Our vacuum dock has a bag chamber that opens at the top. Please design its lid, opened by hand for each new bag. Datum: dock centre at floor level, z up, front −y, mm.

- The lid sits in an eight-sided recess: x ±111.6, y ±78.6, corners cut by 41.6, floor z 343, rim z 351. To let the lid swing, the back is squared off to x ±80, y 80.3, and the floor lies 0.5 lower from y 74 to 79.8 over x ±71.
- The chamber's mouth is x ±104.5, y −59.5 to 61, corners cut by 27. A foam strip, 3 thick and 4.2 wide, surrounds it, starting 0.4 outside the mouth. The full bag reaches z 344.7.
- The hinge axis is at y 74, z 347.8, opening 105°. Its leaf meets the lid at z 345.4, with fixing points at (±18, 71). Its knuckles, 6.4 across, reach x ±14. Two blocks on the recess floor, x ±24 to ±68, y 68.2 to 71.2, top z 345.6, stop the open lid against the rim.
- Two magnets, 6 × 2, lie flush in the recess floor at (±50, −70.5). Each pulls a partner in the lid with 5 N.

While emptying, the chamber is 20 kPa below the room. 60,000 a year.

Suction decides this lid. Over about 25,500 mm² inside the seal, 20 kPa presses with 510 N. Taken as a strip spanning 125 mm, a plain 2 mm ABS plate would see about 59 MPa, more than ABS bears.

I keep the 2 mm skin and add fifteen ribs at 12 mm pitch, 1.4 mm thick and 6.1 mm deep over the mouth. Each strip carries 0.24 × 125² / 8 = 469 N·mm, which gives about 21 MPa at the rib's edge. The ribs end at z 344.9, just above the bag. The middle still bows by 2 to 3 mm under suction, which presses the ribs 1.8 to 2.8 mm into a full bag, so the seal has to be tested in that state, with a full bag in place.

A bead 1 mm wide sinks 0.8 mm into the foam. Round seats hold the magnets and also stop the lid on the recess floor. A notch, 11 mm deep and narrowing to 42 mm, gives a finger room at the front. Skin, ribs and seats come from one injection mould.

The part in build123d (millimetres):

```python
"""Tower lid."""

import math
from build123d import *

WALL = 2
DRAFT = 0.6
LEAD = 0.3
BOSS = 6
PILOT = 2.3
S_BOSS = 4.8
S_PILOT = 1.7
FOAM = 3
TOWER_X = 126
TOWER_HALF_Y = 93
CHAMFER = 50
CORNER = 6
LID_RIB_PITCH = 12
LID_RIB_Z = 344.9
RIM_Z = (346, 351)
LID_TOP = 353
LID_INSET = 15
NOTCH = (42, 11)
RECESS_Z = 343
LID_MAGNET, LID_MAGNET_SIZE, LID_SQUEEZE = (50, -70.5), (6, 2), 0.8
HINGE = (74, 347.8)
HINGE_SCREW_X = 18


def both(points):
    return [(side * x, y) for side in (1, -1) for x, y in points]


def lean(height):
    """How far a drafted wall moves over that height."""
    return height * math.tan(math.radians(DRAFT))


def polygon(points, r=0):
    area = sum(a[0] * b[1] - a[1] * b[0] for a, b in zip(points, points[1:] + points[:1]))
    with BuildSketch() as sketch:
        Polygon(*(points if area > 0 else points[::-1]), align=None)
        if r:
            fillet(sketch.vertices(), r)
    return sketch.sketch


def rect(x0, x1, y0, y1, r=0):
    return polygon([(x0, y0), (x1, y0), (x1, y1), (x0, y1)], r)


def rects(x0, x1, y0, y1, r=0):
    """A rectangle and its mirror image."""
    return rect(x0, x1, y0, y1, r) + rect(-x1, -x0, y0, y1, r)


def disc(d, at=((0, 0),)):
    with BuildSketch() as sketch:
        with Locations(*at):
            Circle(d / 2)
    return sketch.sketch


def prism(sketch, z0, z1, draft=DRAFT, on=Plane.XY):
    """The sketch at true size at z0, narrowing toward z1."""
    way, solids = on.z_dir * (z1 - z0), []
    for face in sketch.faces():
        solid = Solid.extrude(on.offset(z0).location * face, way)
        if draft:
            sides = [f for f in solid.faces() if f.geom_type != GeomType.PLANE or abs(f.normal_at().dot(on.z_dir)) < 0.5]
            solid = solid.draft(sides, Plane(on.offset(z0).origin, z_dir=way), draft)
        solids.append(solid)
    return Compound(solids)


def pad(sketch, z0, z1, draft=DRAFT, on=Plane.XY):
    """Adds material from its root z0 to its tip z1."""
    add(prism(sketch, z0, z1, draft, on).solids())


def pocket(sketch, z0, z1, draft=DRAFT, on=Plane.XY):
    """Takes material away from the mouth z0 to the floor z1."""
    add(prism(sketch, z0, z1, draft, on).solids(), mode=Mode.SUBTRACT)


def bore(d, z0, z1, at=((0, 0),), on=Plane.XY, draft=0):
    """Holes with a lead-in at the mouth z0."""
    pocket(disc(d, at), z0, z1, draft, on)
    pocket(disc(d + 2 * LEAD, at), z0, z0 + math.copysign(LEAD, z1 - z0), 45, on)


def screw_boss(at, root, tip, small=False, depth=None):
    """Bosses for thread-forming screws that enter at the tip; slender and deep pilot holes are drafted."""
    depth = depth or abs(tip - root)
    pad(disc((S_BOSS if small else BOSS) + lean(abs(tip - root)), at), root, tip)
    bore(S_PILOT if small else PILOT, tip, tip + math.copysign(depth, root - tip), at, draft=DRAFT if small or depth > 9.5 else 0)


def octagon(inset=0):
    a, b, c = TOWER_X - inset, TOWER_HALF_Y - inset, CHAMFER - inset * (2 - math.sqrt(2))
    return polygon([(a - c, -b), (a, c - b), (a, b - c), (a - c, b), (c - a, b), (-a, b - c), (-a, c - b), (c - a, -b)], max(CORNER - inset / 2, 3))


def opening(grow=0):
    """Mouth of the bag chamber, widened all round by grow."""
    a, y0, y1, c = 104.5 + grow, -59.5 - grow, 61 + grow, 27 + grow * (2 - math.sqrt(2))
    return polygon([(a - c, y0), (a, y0 + c), (a, y1 - c), (a - c, y1), (c - a, y1), (-a, y1 - c), (-a, y0 + c), (c - a, y0)], 10 + grow)


(w, d), front, (hinge_y, _) = NOTCH, LID_INSET - TOWER_HALF_Y, HINGE

def plan(inset):
    return octagon(LID_INSET + inset) - polygon([(-w / 2 - 6 - inset, front - 8), (w / 2 + 6 + inset, front - 8), (w / 2 + inset, front + d + inset), (-w / 2 - inset, front + d + inset)], 3 + inset)

with BuildPart() as lid:
    pad(plan(0), RIM_Z[0], LID_TOP)
    chamfer(lid.edges().group_by(Axis.Z)[-1], 0.9)
    pocket(plan(1.8), RIM_Z[0], LID_TOP - WALL)
    ribs = Sketch() + [rect(k * LID_RIB_PITCH - 0.7, k * LID_RIB_PITCH + 0.7, -80, 80) for k in range(-7, 8)]
    pad(opening(3.4) - opening(1.6) + (ribs & opening(2.5)), LID_TOP - WALL, RECESS_Z + FOAM + 0.3)  # ribs and the ring round them
    pad(ribs & opening(-0.2), LID_TOP - WALL, LID_RIB_Z)
    pad(opening(3) - opening(2), RECESS_Z + FOAM + 0.3, RECESS_Z + FOAM - LID_SQUEEZE, 0)  # a narrow bead sinks into the seal
    pad(Sketch() + [rects(k * LID_RIB_PITCH - 0.7, k * LID_RIB_PITCH + 0.7, 63.5, -front - 1) for k in range(2, 6)], LID_TOP - WALL, RIM_Z[0])  # stiffen the heel
    pad(disc(LID_MAGNET_SIZE[0] + 2.6, both([LID_MAGNET])), LID_TOP - WALL, RECESS_Z)  # seats for the magnets, which also stop the lid
    pocket(disc(LID_MAGNET_SIZE[0] + 0.1, both([LID_MAGNET])), RECESS_Z, RECESS_Z + 0.1 + LID_MAGNET_SIZE[1], 0)
    pocket(disc(LID_MAGNET_SIZE[0] - 1.2, both([LID_MAGNET])), RECESS_Z, LID_TOP - WALL)
    pocket(rect(-15, 15, hinge_y, hinge_y + 5), RIM_Z[0], LID_TOP - WALL)
    screw_boss(both([(HINGE_SCREW_X, hinge_y - 3)]), LID_TOP - WALL, RECESS_Z + 2.4, small=True)

result = lid.part
```
